- Where it sits: in a plastic lug on a robot's foot, where a push rod's ball is fastened.
- Datum: the lug's inner face. The lug is ABS, 3.5 mm thick, with a rounded end that reaches 5.3 mm from the hole's centre.
- Inside the lug: the steel ball, 9 mm long, rests on the datum face with an end 4.6 mm across. Beyond it is a steel standoff, threaded M3.
- An M3 countersunk screw with a 5.5 mm head comes from outside and pulls ball and standoff toward the lug.
- Nothing may stand out past the datum face, or the ball no longer fits.
- Load, on a full battery: the rod pushes and pulls with 143 N, and with up to 202 N when the foot is tilted 45°.
- The screw must stay tight through many steps.
- Four a year, two in each foot.

If the screw clamped the plastic lug, the ABS would creep and the joint would loosen. A steel bush as long as the lug is thick takes the clamping instead: screw head, bush, ball and standoff then form one steel stack.

The body is 6.5 mm across and presses into a reamed hole from inside. A collar, 7.5 mm across and 0.6 mm thick, sinks flush into the lug and sets how deep the bush goes. Between the collar and the 0.3 mm chamfer at the outer end, 2.6 mm of body bears on the plastic: 202 / (6.5 × 2.6) = 12 MPa. A bare M3 screw would press with 202 / (3 × 3.5) = 19 MPa.

The outer end is countersunk for the screw's head, which leaves a rim only 0.2 mm wide at the chamfered end face. Heat-treated alloy steel keeps that rim from spreading. The bore is 3.1 mm. The bush is turned from bar and parted off behind the collar.

The model, in CadQuery:

```python
"""Foot bush. Pressed into a lug from inside; the screw clamps bush, ball and standoff, steel on steel.
z = 0 is the outer, countersunk end; the collar's end face, at z = 3.5, lies in the lug's inner face."""

import cadquery as cq

SUNK_HEAD = {2: 3.8, 2.5: 4.7, 3: 5.5, 6: 13.44}
LEAD_IN = 0.3
LUG_T = 3.5
FOOT_BUSH = 6.5
FOOT_BUSH_HEAD = (7.5, 0.6)

SLEEVE_BORE = 3.1


def headed_profile(d, length, head):
    across, thick = head
    return [(d / 2 - LEAD_IN, 0), (d / 2, LEAD_IN), (d / 2, length - thick), (across / 2, length - thick), (across / 2, length)]


FOOT_BUSH_PROFILE = headed_profile(FOOT_BUSH, LUG_T, FOOT_BUSH_HEAD)

bush = (
    cq.Workplane("XZ")
    .polyline([(0, 0), *FOOT_BUSH_PROFILE, (0, LUG_T)])
    .close()
    .revolve(360, (0, 0, 0), (0, 1, 0))
    .faces("<Z")
    .workplane(origin=(0, 0, 0))
    .cskHole(SLEEVE_BORE, SUNK_HEAD[3], 90)
)

result = bush
```
